This is the piece that lets a platform leg pitch and roll at the floor: one end holds the leg's cross pin, the other is a shaft turning in a fixed block.

Take the point where the pin axis crosses the shaft axis as zero. The pin carries two 30x55x17 tapered bearings, 2 mm apart, with a 38x55x7 seal outside each. They sit in a leg fork with a 60 mm gap, whose floor is 55 mm from zero. Along the shaft come a 75 mm lip seal at 82 to 90 mm, a 65 mm bore bearing 27 mm wide from 94 mm, a 50 mm bore bearing 24 mm wide ending at 226 mm, then an M50x1.5 locknut 11 mm wide that sets the preload.

The leg pushes and pulls with 24.7 kN rated and 49.5 kN peak, at worst square to the shaft. It rolls 42 degrees each way. 60 a year.

The critical section is the shoulder of the front journal, 94 mm from the load: 49.5 kN x 94 mm / 26,961 mm³ = 173 MPa, before the notch effect. That decides on 42CrMo4, bought quenched and tempered, and on a 1.5 mm fillet there. At 50 mm diameter the same section would see 379 MPa, so the shaft only tapers down to 50 mm behind the front bearing.

The form is turned, with a centre hole in the far end for the tailstock, and the journals are ground. The head is a 50 mm radius ball, which clears the fork's floor by 5 mm. Two milled flats make it 54 mm wide: enough for 50 mm of bearings and seals, with 3 mm free on each side in the fork.

The pin's bearing seat is one straight bore. A circlip groove at its middle gives both cups their shoulder. A relief groove ahead of the M50 thread lets the locknut run up to the bearing.

CAD program (build123d, mm):

```python
"""Floor knuckle."""

from collections import namedtuple
from build123d import *

BREAK = 0.5
PITCH = {3: 0.5, 4: 0.7, 5: 0.8, 6: 1, 8: 1.25, 10: 1.5, 12: 1.75, 16: 2, 20: 2.5, 24: 3}
Taper = namedtuple("Taper", "name bore outer width cone cup big small")
NEAR, FAR = Taper("33013", 65, 100, 27, 27, 21, 93, 84), Taper("33010", 50, 80, 24, 24, 19, 75, 67)
CROSS = Taper("32006 X", 30, 55, 17, 17, 13, 50, 44)
BALL_R, BALL_W, FLAT_END, NECK_D, CENTRE_D = 50, 54, 64, 75, 6
NEAR_JOURNAL = NEAR.bore + 0.02
ROOT_R = 1.5
BEARING_Z = 94
NUT_Z = 226
FAR_JOURNAL_L = FAR.cone + 3
RELIEF_Z = NUT_Z - 4
CLIP_D = 58
CLIP_GROOVE = 2.15
PIN_BORE = CROSS.outer - 0.02
UP = (Align.CENTER, Align.CENTER, Align.MIN)


class Drilled(BasePartObject):
    """A plain hole, from the face down."""

    def __init__(self, d, depth):
        super().__init__(Solid.make_cylinder(d / 2, depth, Plane.XY.offset(-depth)), mode=Mode.SUBTRACT)


class Bored(BasePartObject):
    """A seat with a lead-in at its mouth."""

    def __init__(self, d, depth):
        mouth = Solid.make_cone(d / 2 - 1, d / 2 + BREAK, 1 + BREAK, Plane.XY.offset(-1 - BREAK))
        super().__init__(mouth + Solid.make_cylinder(d / 2, depth, Plane.XY.offset(-depth)), mode=Mode.SUBTRACT)


class Tapped(BasePartObject):
    """A thread at its major diameter; the core hole runs on for two pitches, or to its own depth."""

    def __init__(self, d, depth, pitch=None, core_depth=None, core=None):
        pitch = pitch or PITCH[d]
        deep = core_depth or depth + 2 * pitch
        thread = Solid.make_cylinder(d / 2, depth, Plane.XY.offset(-depth))
        super().__init__(thread + Solid.make_cylinder((core or round(d - pitch + 0.01, 1)) / 2, deep, Plane.XY.offset(-deep)), mode=Mode.SUBTRACT)


def top(z):
    """A face that looks up."""
    return Pos(0, 0, z)


def section(*corners, edge=BREAK):
    """Half the section of a round piece, from (diameter, z) taken anticlockwise. Outside corners get a chamfer: a third number is its size."""
    points = [Vector(c[0] / 2, c[1]) for c in corners]
    outline = []
    for k, p in enumerate(points):
        back, on = (points[k - 1] - p).normalized(), (points[(k + 1) % len(points)] - p).normalized()
        size = corners[k][2] if len(corners[k]) > 2 else edge
        square = on.cross(back).Z > 0.999 and p.X > 0
        outline += [p + back * size, p + on * size] if square and size else [p]
    with BuildSketch(Plane.XZ) as half:
        Polygon(*outline, align=None)
    return half.sketch


def knuckle_section(far_end, *stub):
    """A ball on a neck, the near bearing's journal, a taper down to the far bearing's, then the stub's corners."""
    shaft = (NEAR_JOURNAL, BEARING_Z), (NEAR_JOURNAL, BEARING_Z + NEAR.cone), (FAR.bore, far_end - FAR_JOURNAL_L), *stub
    with BuildSketch(Plane.XZ) as half:
        Circle(BALL_R)
        split(bisect_by=Plane.YZ)
        add(Plane.XZ.to_local_coords(section((0, 0), (NECK_D, 0, 0), (NECK_D, BEARING_Z), *shaft).face()))
        fillet(half.vertices().sort_by_distance((NEAR_JOURNAL / 2, BEARING_Z))[0], ROOT_R)
    return half.sketch


def floor_knuckle_section():
    d, relief, end = FAR.bore, RELIEF_Z, NUT_Z + 14  # M50 x 1.5 for the locknut, which sets the preload
    return knuckle_section(NUT_Z, (d, relief, 0), (47.6, relief), (47.6, relief + 4), (d, relief + 4, 0), (d, end, 1.2), (CENTRE_D, end), (0, end - 0.866 * CENTRE_D))


half = floor_knuckle_section()
tapped_at = None

face = Rot(-90, 0, 0) * top(BALL_W / 2)
with BuildPart() as part:
    revolve(half, Axis.Z)
    with Locations(face, Rot(0, 0, 180) * face):
        Box(3 * BALL_R, 2 * FLAT_END, BALL_R, align=UP, mode=Mode.SUBTRACT)
        Bored(PIN_BORE, BALL_W / 2)
    with Locations(Rot(-90, 0, 0) * top(CLIP_GROOVE / 2)):
        Drilled(CLIP_D, CLIP_GROOVE)  # DIN 472 groove
    if tapped_at:
        with Locations(top(tapped_at)):
            Tapped(16, 28)

result = part.part
```
